Three small blades swing under a robot mower's disc and do all its cutting. We need 60,000 a year for new machines.

Each hangs on a screw whose shoulder is 5.9 mm in diameter and 1.3 mm long, 64 mm from the disc's axis. It must turn freely there. Spinning at 2,800 rpm, the blades must sweep a circle of 180 mm. On striking a stone, a blade has to fold back within the disc's edge, at radius 81 mm.

The grass is wet, with sand and fertiliser in it, and the machine runs for hours every day. Owners fit the blades themselves, so it should not matter which way up one goes on, and a second edge would be welcome.

Wet grass and sand call for a stainless steel that hardens: 420, blanked from 0.7 mm strip and hardened to 50 HRC.

To sweep 180 mm, the tip lies 25.6 mm from the pivot. With a width of 18 mm its corner runs at √(89.6² + 9²) = 90 mm. Turned by 90 degrees, the blade reaches only √(73² + 25.6²) = 77 mm, inside the disc's 81.

The hole is 6.2 mm, 0.3 over the shoulder, and the blade leaves 0.6 mm of the shoulder's length free, so it swings even with some dirt. The blade weighs 2.9 g and pulls with 0.0029 × 0.072 × 293² = 18 N. Beside the hole that is only about 2.6 MPa, so pull does not set the thickness.

Both long edges are ground to 20 degrees. Turning the blade over brings the second edge to work. The corners of the heel are cut back, and all corners are rounded by 0.5 mm.

The model, in CadQuery:

```python
"""Blade."""

import math
import cadquery as cq

BLADE_LENGTH, BLADE_WIDTH, BLADE_T, BLADE_TIP, BLADE_HOLE = 35.5, 18, 0.7, 25.6, 6.2
BLADE_BEVEL = 20
BLADE_CORNER = 0.5


def tan(degrees):
    return math.tan(math.radians(degrees))


def across(profile, x0, x1):
    """A side profile (y, z) drawn from x0 to x1."""
    return cq.Workplane("YZ", origin=(x0, 0, 0)).polyline(profile).close().extrude(x1 - x0)


def blade_outline():
    half, heel = BLADE_WIDTH / 2, BLADE_TIP - BLADE_LENGTH
    return [(BLADE_TIP, -half), (BLADE_TIP, half), (heel + 6, half), (heel, half - 3.5), (heel, 3.5 - half), (heel + 6, -half)]


half, bevel = BLADE_WIDTH / 2, BLADE_T / tan(BLADE_BEVEL)
blade = (
    cq.Workplane("XY")
    .polyline(blade_outline())
    .close()
    .extrude(BLADE_T)
    .edges("|Z")
    .fillet(BLADE_CORNER)
    .faces(">Z")
    .workplane(origin=(0, 0, 0))
    .hole(BLADE_HOLE)
)
for side in (1, -1):
    blade = blade.cut(across([(side * half, 0), (side * half, BLADE_T), (side * (half - bevel), BLADE_T)], -20, 30))

result = blade
```
